Inside an optical module, a signal processor gives off 9 W and must pass it to the metal case.

What the part has to bridge:
- The processor's face, 12 x 12 mm and flat.
- A nest in the casting opposite, 11.8 mm square with 0.5 mm corner radii and a kerb 0.8 mm high.
- The gap between the two is 1.25 mm, and varies with casting and soldering.

It should cost no more than about 10 °C, and press lightly enough to spare the solder joints. The case runs at up to 70 °C. It is laid in by hand before the board goes in.

A gap that varies from module to module rules out a hard spacer, so this is a soft, ceramic-filled silicone pad of 10 W/m K, cut from sheet on a steel-rule die.

Sheet 1.5 mm thick is squeezed to 1.25, or 17%, which keeps contact when the gap comes out a little wide. The pad is 11 mm square: 9 x 0.00125 / (10 x 0.000121) = 9 °C across it.

It could fill the nest, but squeezed silicone has to go somewhere. The 0.4 mm left on each side takes most of the bulge, and the rest passes over the kerb. The 0.5 mm corner radii follow the nest and suit the die.

The model, in OpenSCAD:

```openscad
// Processor thermal pad.

$fn = 96;

CORNER_R = 0.5;
DSP_W = 12;
DSP_PAD_T = 1.5;
length = DSP_W - 1;
width = DSP_W - 1;
thickness = DSP_PAD_T;
r = CORNER_R;

linear_extrude(height = thickness)
    offset(r = r)
        square([length - 2 * r, width - 2 * r], center = true);
```
